Inside each hollow arm of a drone run two motor supply leads and a signal pair. They must not rattle or chafe on the tube, so something has to hold them centrally near both ends.

- Tube bore: 22 mm, smooth.
- Lead bundle: about 6 mm across, in a braided cover.
- Load: only the leads' own weight, with constant rotor vibration.
- The leads flex where they leave the inner end each time the arm folds, so the edge they touch must be soft.
- It goes in from the tube's open end, and should add next to no weight.
- 18,000 a year, at a cost of cents.

A soft ring does the whole job: it centres the bundle, damps it and has no hard edge. Foam weighs almost nothing, and at 18,000 a year a steel-rule die cuts the rings from sheet with no other tooling.

The outside is 21.9 mm, 0.1 mm under the bore, so the ring slides in without folding over and can be bonded in place. The hole is 6 mm, the size of the bundle. The thickness is simply the sheet's, 5 mm, and the edges are square as the die leaves them. It has no slit, so the leads are threaded through it before their ends are fitted.

CAD program (CadQuery, mm):

```python
"""Cable bung."""

import cadquery as cq

TUBE_D, TUBE_WALL = 25, 1.5

inside = 6
outside = TUBE_D - 2 * TUBE_WALL - 0.1
start = 0
end = 5

ring = (
    cq.Workplane("XY", origin=(0, 0, start))
    .circle(outside / 2)
    .circle(inside / 2)
    .extrude(end - start)
)

result = ring
```
